When a block clamp's lever falls open, this piece lands on the clamp's slide and stops it. It is welded between two cheeks 21.6 mm apart, under the handle, and turns with them. From the lever's pivot, the slide's top is 10 mm up and 20 mm wide, flat over the middle 14 mm. The cheeks' back edges are 12 mm behind up to 18.7 mm above the pivot; higher up they lean forward, square to the handle. The handle is a 21.3 mm tube whose axis passes 34.5 mm above the pivot at 8.5 mm behind it, rising rearward at 12.5 degrees. A user holding the clamp open pulls with 100 N at 239 mm from the pivot, and all of that moment comes through this piece. Outdoor use, 4,000 a year.

The further back the stop acts, the lower its force, so the bar's foot stands flush with the cheeks' back edges. Its top juts out 1.8 mm, where those edges lean forward. The foot bears from 6 to 12 mm behind the pivot, on average at 9 mm, so it takes 100 x 239 / 9 = 2.7 kN.

It is a 6 mm plate of mild steel S235, laser cut and set upright across the cheeks. At 21.3 mm wide, its foot spans the whole slide. Spread over the slide's flat, the pressure is 2,700 / (14 x 6) = 32 MPa.

The top is a saddle of 11 mm radius that cradles the handle, so the bar ties tube and cheeks together when welded. The tube's own 10.65 mm radius would foul, because the tube passes through at a slope. Under the saddle 13 mm of plate remains. It needs no machining, only tumbling.

CAD program (CadQuery, mm):

```python
"""Stop bar. Closes the back of the yoke, the U that forms the two cheeks, under the handle. The open lever rests with its foot on the slide.

Origin: the saddle's centre in the back face, 12 mm behind the pivot and 33.9 mm above it. X runs across, Y up, Z forward.
"""

from math import radians, tan
import cadquery as cq

SLIDE_W = 20
YOKE_T = 6
YOKE_BACK = 12
HANDLE_D = 21.3
HANDLE_SLOPE = 12.5
HANDLE_ROOT = (-8.5, 0, 34.5)  # where the handle leaves the yoke
BAR_TOP = 7
SADDLE_R = 11
SADDLE_Z = HANDLE_ROOT[2] - (YOKE_T - YOKE_BACK - HANDLE_ROOT[0]) * tan(radians(HANDLE_SLOPE))

bar_height = SADDLE_Z - BAR_TOP - SLIDE_W / 2
saddle = cq.Workplane("XY").circle(SADDLE_R).extrude(YOKE_T)

bar = (
    cq.Workplane("XY")
    .moveTo(0, -BAR_TOP - bar_height / 2)
    .rect(HANDLE_D, bar_height)
    .extrude(YOKE_T)
    .cut(saddle)
)

result = bar
```
